- Rear member of the rectangular base frame under a shredder's cutting chamber. A removable side wall is screwed down on it.
- Datum: middle of the chamber; x toward the drive, y to the rear, heights from the floor.
- The base lies on the stand's rails at 780 mm. The chamber stands on it at 838 mm, on one flat plane.
- End members, 100 mm wide, meet it at mitred corners. The frame's outer corners are at x = -420 and x = 485, y = 295.
- Waste falls inside y = 195; keep that free.
- Four M12 screws hold the wall, at x = ±77.5 and ±232.5, y = 239. Its foot reaches out to y = 255, and eight M10 screws hold its ends to the chamber's bulkheads. Each M12 screw goes into a welded-in boss with a 24 mm neck above a 32 mm body, put in from below.
- A jammed hook can lift the wall with 3,030 Nm / 0.105 m = 28.9 kN, at y = 189.
- Dust, and hosing nearby. 120 a year.

This tube must give the chamber a flat seat and hold four screws against a lifting wall.

- **Stock:** S235 tube, 100 x 60 x 8 mm, sawn and drilled. Milling 2 mm off the welded frame leaves the 58 mm between stand and chamber.
- **Ends:** 45 degree mitres, 905 mm long outside and 705 mm inside.
- **Boss holes:** 24 mm in the top wall and 32 mm in the bottom one. The boss's shoulder bears under the top wall, so the screw pulls against steel as well as weld. While the wall's end screws keep it from tipping, the four share at most the jam force, on average 28.9 / 4 = 7.2 kN each. Alone, they would be pried: the wall would tip on its foot's outer edge, 66 mm from the hook and 16 mm from the screws, and each would pull 28.9 x 66 / 16 / 4 = 30 kN. So the end screws must be tight before the shredder runs.
- **Weld groove:** a 90 degree countersink, cut 6 mm deep. Milling leaves 4 mm of it, so the weld survives. The 8 mm wall still keeps 2 mm of plain bore below the groove.
- **Vent:** 4 mm, in the inner side, since welding closes the tube. Left open, it would let hose water in, and 20 mm could stand below it. The frame's four tubes open into each other at the mitres, and each has such a vent, so close all four with sealant once the frame is relieved and painted.

The part in build123d (millimetres):

```python
"""Base side. The origin is the middle of the unmilled tube, at x = 32.5, y = 245 and 810 above the floor; here X points to the tail and Y to the chamber."""

from build123d import *

DRIVE, TAIL = 1, -1  # the ends, along x
REAR, FRONT = 1, -1  # the sides, along y
ENDS, SIDES = (DRIVE, TAIL), (REAR, FRONT)
BASE_SECTION = (100, 60, 8, 12)  # hot finished, EN 10210
BASE_FACING = 2  # milled off the base's top once the whole stand is welded and relieved
STAND_H = 780
BASE_L, BASE_W, BASE_X = 905, 590, 32.5
BOSS_NECK_D = 24
BOSS_D = 32
BOSS_BEVEL = 6
VENT_D = 4  # lets the air out of a tube that is welded shut
BASE_Z, BASE_H = STAND_H + BASE_SECTION[1] / 2, BASE_SECTION[1] - BASE_FACING
BASE_SIDE_Y = (BASE_W - BASE_SECTION[0]) / 2
FLOOR_Z = STAND_H + BASE_H
FLANGE_SCREW_Y = 239
FLANGE_SCREW_X = [(k - 1.5) * 155 for k in range(4)]
UP = (Align.CENTER, Align.CENTER, Align.MIN)
DOWN = (Align.CENTER, Align.CENTER, Align.MAX)


def vent_side(mitred, brace):
    """A brace is vented toward the rear, a mitred rail on its short side, a square-cut one underneath."""
    return Vector(0, 0, 1) if brace else Vector(0, 1, 0) if mitred else Vector(0, 0, -1)


def tube(length, section, mitred=False, holes=(), vented=True, brace=False):
    """A hollow section along X about the origin; mitres shorten its +Y side; holes (x, y, diameter) pass through along Z."""
    wide, high, wall, corner = section
    with BuildPart() as part:
        with BuildSketch(Plane.YZ):
            RectangleRounded(wide, high, corner)
            RectangleRounded(wide - 2 * wall, high - 2 * wall, corner - wall, mode=Mode.SUBTRACT)
        extrude(amount=length / 2, both=True)
        for end in ENDS if mitred else ():
            split(bisect_by=Plane((end * length / 2, -wide / 2, 0), z_dir=(-end, -1, 0)))
        for x, y, diameter in holes:
            with Locations((x, y)):
                Hole(diameter / 2)
        if vented:
            with Locations(Plane((0, 0, 0), z_dir=vent_side(mitred, brace))):
                Cylinder(VENT_D / 2, wide, align=UP, mode=Mode.SUBTRACT)
    return part.part


BASE_SIDE_HOLES = {side: [(side * (BASE_X - x), BASE_SIDE_Y - FLANGE_SCREW_Y, BOSS_NECK_D) for x in FLANGE_SCREW_X] for side in SIDES}
length = BASE_L
holes = BASE_SIDE_HOLES[REAR]

top = BASE_SECTION[1] / 2
with BuildPart() as part:
    add(tube(length, BASE_SECTION, mitred=True))
    for x, y, diameter in holes:
        with Locations((x, y, top)):
            CounterSinkHole(diameter / 2, diameter / 2 + BOSS_BEVEL, top, counter_sink_angle=90)
        with Locations((x, y)):
            Cylinder(BOSS_D / 2, top, align=DOWN, mode=Mode.SUBTRACT)
    split(bisect_by=Plane.XY.offset(FLOOR_Z - BASE_Z), keep=Keep.BOTTOM)

result = part.part
```
